We need a lid for the underside of a robot's base. It closes the 120 mm opening through which the waist motor is fitted, and keeps dust and oil off the motor.

Take the foot's underside as datum. Round the opening is a recess of 141 mm diameter, 4 mm deep, with four M3 threads, 7 mm deep, on a 126 mm circle. The foot stands flat on a machine top, so neither the lid nor its screws may pass the datum. The motor ends 23 mm above the datum.

The lid carries no load beyond its own weight. It comes off whenever the motor is serviced. The surroundings are a workshop with oil mist. We build 200 robots a year, with one lid each.

The lid has to close a hole within 4 mm of depth, screw heads included. A flat disc does this, laser cut from 5052 sheet, tumbled and painted against oil and damp.

- **Thickness:** 2 mm. An M3 button head is 1.65 high, so 4 − 2 − 1.65 leaves 0.35 mm above the machine top before paint. A 3 mm sheet would push the heads out by 0.65 mm.
- **Diameter:** 140 mm, which leaves 0.5 mm all round in the recess and laps the 120 mm opening by 10 mm.
- **Holes:** four of 3.4 mm on the 126 mm circle. Each leaves 5.3 mm of metal to the rim.

The disc needs no bends or ribs, since it carries only itself. It doesn't seal by itself: a thin bead of liquid sealant on the recess's floor, carried round each screw hole, keeps the oil out, and is renewed whenever the lid has been off.

CAD program (build123d, mm):

```python
"""Bottom cover. z = 0 is the face that lies on the recess's floor, 4 mm above the foot's underside, and z points down."""

import math
from dataclasses import dataclass
from build123d import *

PITCH = {3: 0.5, 4: 0.7, 5: 0.8, 6: 1, 8: 1.25, 10: 1.5, 12: 1}  # the last is a fine thread
CLEARANCE = {3: 3.4, 4: 4.5, 5: 5.5, 6: 6.6, 8: 9, 10: 11, 12: 13.5}
COUNTERBORE = {3: 6.5, 4: 7.5, 5: 9.5, 6: 11, 8: 15, 12: 20}
BOTTOM_D = 140
BOTTOM_T = 2
BOTTOM_PCD = 126
DOWN = (Align.CENTER, Align.CENTER, Align.MAX)


def polar(radius, angle):
    return radius * math.cos(math.radians(angle)), radius * math.sin(math.radians(angle))


def spots(face, points):
    """Places on a face, whose z points out of the metal."""
    return [face * Pos(x, y) for x, y in points]


def circle(face, pcd, count, start=0):
    return spots(face, [polar(pcd / 2, start + 360 * k / count) for k in range(count)])


@dataclass(frozen=True)
class Holes:
    """A set of like holes, to be cut from the piece."""
    kind: str  # drill, ream or tap
    places: list
    d: float
    depth: float
    through: bool = True
    counterbore: tuple = None  # diameter, depth
    countersink: float = None
    run_out: float = 3  # pitches of core hole under a blind thread

    @property
    def core(self):
        """Diameter and depth of the drill that goes before a tap or a reamer."""
        if self.kind == "ream":
            return round(self.d - 0.2, 1), self.depth + 0.6
        return round(self.d - PITCH[self.d] + 0.01, 1), self.depth + (0 if self.through else self.run_out * PITCH[self.d])


def clearance(places, screw, depth, sunk=0):
    """Through holes for a screw, its head sunk so deep."""
    return Holes("drill", places, CLEARANCE[screw], depth, counterbore=(COUNTERBORE[screw], sunk) if sunk else None)


def drill(*patterns):
    for holes in patterns:
        with Locations(*holes.places):
            Cylinder(holes.d / 2, holes.depth, align=DOWN, mode=Mode.SUBTRACT)
            if holes.kind != "drill" and not holes.through:
                Cylinder(holes.core[0] / 2, holes.core[1], align=DOWN, mode=Mode.SUBTRACT)
            if holes.counterbore:
                Cylinder(holes.counterbore[0] / 2, holes.counterbore[1], align=DOWN, mode=Mode.SUBTRACT)
            if holes.countersink:
                Cone(0, holes.countersink / 2, holes.countersink / 2, align=DOWN, mode=Mode.SUBTRACT)


def level(z):
    return Pos(0, 0, z)


def flat_piece(face, thickness, *patterns):
    """A plate on z = 0 with its holes."""
    with BuildPart() as plate:
        extrude(face, thickness, dir=(0, 0, 1))
        drill(*patterns)
    return plate.part


def disc(d):
    with BuildSketch() as sketch:
        Circle(d / 2)
    return sketch.sketch


result = flat_piece(disc(BOTTOM_D), BOTTOM_T, clearance(circle(level(BOTTOM_T), BOTTOM_PCD, 4, 45), 3, BOTTOM_T))
```
